Two of these stand beside a serving robot's turning neck. They hold up a plastic neck ring and are also the end stops for the head.

Datum: the neck's axis, at the top of a 5 mm steel plate.

- Position: 38.5 mm to the side and 17 ahead, where the plate has an 8.3 mm hole.
- The ring's tab is 3 mm thick, lies 67 mm up and has a 4.5 mm hole. It is taken off from above for service.
- A 6 mm pin turns with the head, 61.5 mm up, and reaches 42 mm from the axis. It points straight ahead at rest, must swing 45 degrees freely, and must be stopped before 60.
- The neck drive pushes it with up to 2.7 N m.
- A fixed flange of 34 mm radius surrounds the axis at the plate.
- Make 60 a year.

The post's diameter sets the stop angle. Its centre is 42.1 mm from the axis and 66 degrees round from straight ahead. A 14 mm post meets the 6 mm pin about 14 degrees sooner, at 52: past the working range, short of the limit. It also clears the flange by 1 mm.

At the stop, 2.7 N m becomes 66 N about 41 mm out. On a lever of 61.5 mm that bends the foot with 15 MPa, which mild steel hardly notices.

I turn it from steel bar, because it is welded to the steel plate. An 8 mm spigot, 4 long, drops into the plate's hole and holds the place during welding without coming through. A 3 mm fillet all round would reach 2 mm into the flange's place, so weld only the half of the foot that faces away from the neck's axis. At the stop the pin pushes the post 14 degrees outward of square, and half a ring of weld is weaker that way. The fillet, 2.1 mm thick at its throat, bears 24 MPa from the sideways part of the push and 20 from the outward part, so 44 MPa at one end, which is still little. A weld on one side also pulls the post over as it cools. One degree moves its top 1.2 mm, and the ring's screw has only 0.25 mm to spare in its hole, so set the post upright again after welding. The top is faced at 67 mm and tapped M4, 12 deep, for the ring's screw. Where the pin strikes, 5 mm of steel is left round that thread.

The model, in CadQuery:

```python
"""Neck post, about its own axis, not the neck's. It stands on z = 0, the plate's top; the spigot locates it in the neck plate for welding."""

import cadquery as cq

TAP_DEPTH = {4: 12, 6: 14}  # depth of full thread, by thread size
NECK_POST_D = 14
NECK_POST_LENGTH = 67
NECK_POST_SPIGOT = (8, 4)


def tap_drilled(body, thread, depth):
    """Blind tapped holes: the thread, and below it the tap drill's run-out."""
    core = {4: 3.3, 6: 5}[thread]
    top = cq.Workplane("XY", origin=(0, 0, NECK_POST_LENGTH))
    bore = top.circle(thread / 2).extrude(-depth)
    run_out = top.circle(core / 2).extrude(-(depth + thread / 2))
    return body.cut(bore).cut(run_out)


def turned(outline):
    """A round piece from its half section of (radius, z) corners."""
    return cq.Workplane("XZ").polyline(outline).close().revolve(360, (0, 0), (0, 1))


outer, spigot, low = NECK_POST_D / 2, NECK_POST_SPIGOT[0] / 2, -NECK_POST_SPIGOT[1]
post = turned([(0, low), (spigot - 0.5, low), (spigot, low + 0.5), (spigot, 0), (outer, 0), (outer, NECK_POST_LENGTH - 0.5), (outer - 0.5, NECK_POST_LENGTH), (0, NECK_POST_LENGTH)])
post = tap_drilled(post, 4, TAP_DEPTH[4])

result = post
```
